Service staff open this cover to set the resolver of a servo motor, and it must seal again each time. It closes the rear of an aluminium housing 92 mm square, whose corners are rounded on a 116 mm circle about the shaft axis.

Datum is the housing's rear face. In that face are four M4 threads, 10.5 deep, on a 98 mm circle on the diagonals. A rubber gasket, 80.6 mm inside and 87.4 outside, stands 0.4 mm proud of the face and has to be pressed flush with it. Nothing inside the housing touches the cover.

The only loads are the gasket's push and water jets. Nothing should stick out behind that could catch a cable. Make 1,000 a year.

A flat plate is enough: the gasket has its own recess in the housing, so the cover needs no groove or rim. It is laser cut from 4 mm 6061-T6 plate to the housing's outline, then counterbored and painted.

The thickness comes from the screws. Low M4 heads, 2.8 mm high, sink flush in 8 mm counterbores and leave 1.2 mm under each head. That is thin, so the screws should be tightened gently; the cover only has to squeeze the gasket by 0.4 mm until metal meets metal. M4 × 10 screws then reach 8.8 mm into the housing.

The holes are 4.5 mm, since nothing needs the cover to be centred. A 0.5 mm chamfer breaks the outer edge.

CAD program (CadQuery, mm):

```python
"""Lid."""

import math
import cadquery as cq

LEAD = 0.5  # chamfer on the outer edge of the rear face
CORNERS = (45, 135, 225, 315)
CLEAR = {4: 4.5, 5: 5.5}
BOX_W = 92
BOX_D = 116
LID_T, LID_CIRCLE, LID_CBORE = 4, 98, (8, 2.8)


def polar(radius, angle):
    return radius * math.cos(math.radians(angle)), radius * math.sin(math.radians(angle))


def on_circle(diameter, angles):
    return [polar(diameter / 2, a) for a in angles]


def outline(width, diameter):
    """A square whose corners lie on a circle."""
    return cq.Sketch().rect(width, width).circle(diameter / 2, mode="i")


lid = (
    cq.Workplane("XY")
    .placeSketch(outline(BOX_W, BOX_D))
    .extrude(LID_T)
    .faces(">Z")
    .edges()
    .chamfer(LEAD)
    .faces(">Z")
    .workplane(origin=(0, 0, LID_T))
    .pushPoints(on_circle(LID_CIRCLE, CORNERS))
    .cboreHole(CLEAR[4], LID_CBORE[0], LID_CBORE[1])
)

result = lid
```
